- Carries electronics inside an aeroplane's nose, as far forward as they will go.
- Datum: front face of a 6 mm bulkhead, on the centre line. The tray's underside is 44 mm above the belly.
- On top: computer, 90 x 58 mm, 220 g. Below: radio, 90 x 40 mm, 130 g. Both centred 124 mm ahead and sharing two M2 screws, 98 mm apart along the centre line.
- Aerial on an M6 stud, 40 mm ahead and 54 mm to the left.
- Nose-leg block passes through: 46 mm wide, reaching 22 mm ahead. Leads drop through 50 to 63 mm ahead.
- Nose shell's inside half width: 85 mm at the bulkhead, 76 at 60 mm ahead, 46 at 165 and 40 at 180. It pulls off forward.
- Two brackets will stand below, 40 mm either side.
- Load 4 g. One a year.

At 4 g the equipment weighs about 14 N, 124 mm from the bulkhead, so the root moment is 1.7 N m.

I cut the tray from 4 mm birch plywood. It is flat, light, doesn't screen the aerial, and takes screws and glue. The outline tapers with the shell, from 72 mm half width at the bulkhead to 36 mm at the tip, 180 mm ahead, which leaves the shell room to slide off.

One opening, 56 mm wide, runs from the rear edge to 66 mm ahead. It clears the leg block by 5 mm a side and lets the leads through. Two arms of 44 mm remain at the root. Their modulus is 88 x 4² / 6 = 235 mm³, so the stress is about 7 MPa, or 20 MPa if the two tabs took it all, even without the brackets. The brackets are there for stiffness.

Two tabs, 16 mm wide and 58 mm off centre, pass through the bulkhead's 6 mm and set the tray's place for gluing.

The part in CadQuery (millimetres):

```python
"""Nose tray. Carries the computer, the data radio and the telemetry aerial far forward, where they balance engine and tail."""

import cadquery as cq

MID_PLY = 4
THICK_PLY = 6
TAB = 16
CLEAR_M2 = 2.2
NOSE_UNITS_X = -124
NOSE_TAB_Y = 58
AERIAL = (-40, -54)
AERIAL_HOLE = 6.2
EAR = 8
SIDES = (-1, 1)

COMPUTER = (90, 58, 28)


def ears(size, x, y):
    """Where a boxed unit's two screws go into its tray."""
    return [(x + s * (size[0] + EAR) / 2, y) for s in SIDES]


tabs = (
    cq.Workplane("XY")
    .pushPoints([(0, s * NOSE_TAB_Y) for s in SIDES])
    .rect(2 * THICK_PLY, TAB)
    .extrude(MID_PLY)
)

window = (
    cq.Workplane("XY")
    .moveTo((-66 + 10) / 2, 0)
    .rect(10 + 66, 28 + 28)
    .extrude(MID_PLY)
    .edges("|Z")
    .fillet(4)
)

tray = (
    cq.Workplane("XY")
    .polyline([(0, -72), (0, 72), (-60, 66), (-165, 44), (-180, 36), (-180, -36), (-165, -44), (-60, -66)])
    .close()
    .extrude(MID_PLY)
    .union(tabs)
    .cut(window)
    .faces(">Z")
    .workplane(origin=(0, 0, MID_PLY))
    .pushPoints(ears(COMPUTER, NOSE_UNITS_X, 0))
    .hole(CLEAR_M2)
    .pushPoints([AERIAL])
    .hole(AERIAL_HOLE)
)

result = tray
```
